A soft pad carries one end of a steel coil on a lifter's foot. The pad wears and must be changed with ordinary tools, so it needs a firm base that can be fixed to the foot.

1. The pad is 172 mm along the foot and 200 across, and is bonded to the base. Datum: its middle.
2. The foot has a flat top with four M10 threads, ±60 along and ±55 across.
3. A guide bush stands in the foot, 19 mm from the datum towards the leg. Its neck, 50 in diameter, passes up through the base. Its flange, 60 in diameter and 4 thick, rests on the foot and must be held down.
4. Load: 172 kN straight down, spread over the pad.
5. Oil, dust and scale are present. 50 a year.

Screws can't clamp a soft pad for long, because it creeps from under their heads. A rigid plate lets the heads bear on steel. It is laser-cut from 10 mm S355 to the pad's own 172 × 200.

The foot supports nearly all of it, so the coil mainly squeezes it: 172,000 N over about 32,000 mm² is 5.4 MPa. The thickness comes from the bush. A recess 61 in diameter and 4 deep is milled in the underside for the flange, and 6 mm remain above to hold it down. The hole for the neck is 51, which leaves 0.5 mm all round.

Four 11 mm holes take the M10 screws. With these out, plate and pad lift off together and free the bush.

CAD program (FreeCAD, mm):

```python
"""Saddle plate. The steel backing that the pad is bonded to and that the screws clamp"""

import FreeCAD as App
import Part
from FreeCAD import Vector

LEG_T = 190
LEG_W = 220
CHEEK_T = 10
PAD_L = 172
BACKING_T = 10
LINER_T = 20
TOE_TIP = -(LEG_T / 2 + LINER_T + 170)
FOOT_W = LEG_W - 2 * CHEEK_T
PAD_U = TOE_TIP + PAD_L / 2
PAD_SCREWS = [(u, y) for u in (-60, 60) for y in (-55, 55)]
PLUNGER_U = -180
PLUNGER_BORE = 50
BUSH_FLANGE_D = 60
BUSH_FLANGE_T = 4
PAD_HOLE_D = PLUNGER_BORE + 1
BUSH_RECESS_D = BUSH_FLANGE_D + 1
CLEAR = {4: 4.5, 5: 5.5, 6: 6.6, 8: 9, 10: 11, 12: 13.5, 16: 17.5, 20: 22}


def hole(d, depth, x, y):
    return Part.makeCylinder(d / 2, depth, Vector(x, y, 0))


plate = Part.makeBox(PAD_L, FOOT_W, BACKING_T, Vector(-PAD_L / 2, -FOOT_W / 2, 0))
for u, y in PAD_SCREWS:
    plate = plate.cut(hole(CLEAR[10], BACKING_T, u, y))
plate = plate.cut(hole(PAD_HOLE_D, BACKING_T, PLUNGER_U - PAD_U, 0))
plate = plate.cut(hole(BUSH_RECESS_D, BUSH_FLANGE_T, PLUNGER_U - PAD_U, 0))

result = plate
Part.show(result)
```
